Lower housing of a round bench unit that heats and stirs a flask; 6,000 a year. Heights are from the bench, angles from the front toward the right, x right, y rearward from the axis.
- Underside at 14 mm, on three feet: M4 screws at radius 88, at ±60° and 180°, each into a post above it.
- Floor: M3 screws for a board (48 x 88 pattern round x −48, y 11.5) and a motor (x 0, y ±28). A 12 mm drain tube passes at x 44, y 0. Cooling air enters here.
- Front: M8 controls at ±29.5°, height 46.5, locating tab 10.5 above; M8 lamps at 0°, heights 57 and 34.5.
- Rear, 160°, height 43: mains inlet, body 27.1 x 31.6, flat flange 50 x 36, M3 screws 20 either side.
- The upper housing laps outside: inner radius 100.4, lower edge at 71.5, M3 screws at 75.5 above the feet.
- Carries protective earth: two M4 studs, welded to the floor inside at x 72, y 28 and x 74, y 4, take the leads from the inlet and to the upper housing.

Earth and 6,000 a year both point to drawn steel: DC01, 0.8 mm. The cup is 200 mm across and 65.5 mm high. Its blank is about 304 mm, a ratio of 1.5, so one draw is enough.

The outside radius of 100 mm leaves 0.4 mm to the upper housing for coating and roundness, and the rim at 79.5 mm gives an 8 mm lap. The floor corner has a radius of 4 mm outside and 3.2 mm inside, four thicknesses.

The inlet's flange can't lie flat on a round wall. A flat drawn in at 96 mm from the axis blends into the wall with 10 mm radii. Between them 53 mm stays flat, enough for the 50 mm flange.

All holes are pierced after drawing, so they stay true: 8.3 mm for the M8 bushes, 3.2 mm for their tabs, 4.5 mm for the pilots of weld nuts at the joint, and 14 mm round the drain tube. The earth studs need no holes; they are separate parts, welded on before painting. Six slots, 3 mm wide, let air in on the side away from the board. The posts stand over the feet, so the floor isn't bent by the flask's weight.

The part in CadQuery (millimetres):

```python
"""Pan."""

from math import cos, radians, sin
import cadquery as cq

SHEET = 0.8
FOOT_H = 14
FOOT_R, THIRDS = 88, (-60, 60, 180)  # feet, posts and joint screws
PAN_R, PAN_TOP, PAN_CORNER = 100, 79.5, 4
JOINT_Z = 75.5
WELD_NUT_PILOT = 4.5
M3_HOLE = 3.4
M4_HOLE = 4.5
VENT_W, VENT_X, VENT_Y = 3, (28, 56), (-42, -32, -22, -12, 12, 22)  # floor slots
KNOB_A = 29.5
KNOB_Z = 46.5
LAMP_Z = (57, 34.5)
PANEL_HOLE = 8.3
POT_TAB = 10.5
TAB_HOLE = 3.2
INLET_A, INLET_Z, INLET_R, FLAT_TOP, FLAT_BLEND = 160, 43, 96, 63, 10
INLET_CUT = (27.5, 32, 2)
INLET_SCREWS = (-20, 20)
DRAIN_AT = (44, 0)
DRAIN_HOLE = 14
BRACKET_PITCH = 56
BOARD_AT = (-48, 11.5)
BOARD_PITCH = (48, 88)
BOARD_SCREWS = [(BOARD_AT[0] + i * BOARD_PITCH[0] / 2, BOARD_AT[1] + j * BOARD_PITCH[1] / 2) for i in (-1, 1) for j in (-1, 1)]
BRACKET_SCREWS = [(0, s * BRACKET_PITCH / 2) for s in (-1, 1)]


def round_at(angle, r):
    return r * sin(radians(angle)), -r * cos(radians(angle))


def on_wall(angle, z, r):
    """A place on the round wall: its z points outward, its y up."""
    x_dir = (cos(radians(angle)), sin(radians(angle)), 0)
    return cq.Workplane(cq.Plane((*round_at(angle, r), z), x_dir, (*round_at(angle, 1), 0)))


FEET = [round_at(a, FOOT_R) for a in THIRDS]
PAN_SIDE_HOLES = [
    *[(on_wall(a, JOINT_Z, PAN_R), WELD_NUT_PILOT) for a in THIRDS],
    *[(on_wall(INLET_A, INLET_Z, INLET_R).center(x, 0), M3_HOLE) for x in INLET_SCREWS],
    *[(on_wall(0, z, PAN_R), PANEL_HOLE) for z in LAMP_Z],
    *[(on_wall(a, KNOB_Z, PAN_R), PANEL_HOLE) for a in (-KNOB_A, KNOB_A)],
    *[(on_wall(a, KNOB_Z + POT_TAB, PAN_R), TAB_HOLE) for a in (-KNOB_A, KNOB_A)]]
PAN_FLOOR_HOLES = [*[(p, M4_HOLE) for p in FEET], *[(p, M3_HOLE) for p in BOARD_SCREWS + BRACKET_SCREWS], (DRAIN_AT, DRAIN_HOLE)]


def pan_body(inset, top=PAN_TOP):
    """The solid that the pan's outside encloses, or with an inset its inside."""
    flat, ramp = INLET_R - inset, FLAT_TOP + inset / 4
    inlet_flat = (  # flat for the inlet
        on_wall(INLET_A - 90, 0, 0)
        .polyline([(flat, 0), (flat + 5, 0), (flat + 5, ramp + 10), (flat, ramp)])
        .close()
        .extrude(PAN_R, both=True)
    )
    return (
        cq.Workplane("XY", origin=(0, 0, FOOT_H + inset))
        .circle(PAN_R - inset)
        .extrude(top - FOOT_H - inset)
        .cut(inlet_flat)
        .edges("%ELLIPSE or (|Z and (not >X))")  # round the flat, not the wall's seam
        .fillet(FLAT_BLEND - inset)
        .faces("<Z")
        .edges()
        .fillet(PAN_CORNER - inset)
    )


pan = pan_body(0).cut(pan_body(SHEET))
for place, d in PAN_SIDE_HOLES:
    pan = pan.cut(place.circle(d / 2).extrude(3, both=True))

inlet_w, inlet_h, inlet_corner = INLET_CUT
inlet = cq.Sketch().rect(inlet_w, inlet_h).vertices().fillet(inlet_corner)
pan = pan.cut(on_wall(INLET_A, INLET_Z, INLET_R).placeSketch(inlet).extrude(3, both=True))

for point, d in PAN_FLOOR_HOLES:
    pan = pan.cut(cq.Workplane("XY", origin=(*point, FOOT_H)).circle(d / 2).extrude(SHEET))
vents = (
    cq.Workplane("XY", origin=(0, 0, FOOT_H))
    .pushPoints([(sum(VENT_X) / 2, y) for y in VENT_Y])
    .slot2D(VENT_X[1] - VENT_X[0] + VENT_W, VENT_W)
    .extrude(SHEET)
)
pan = pan.cut(vents)

result = pan
```
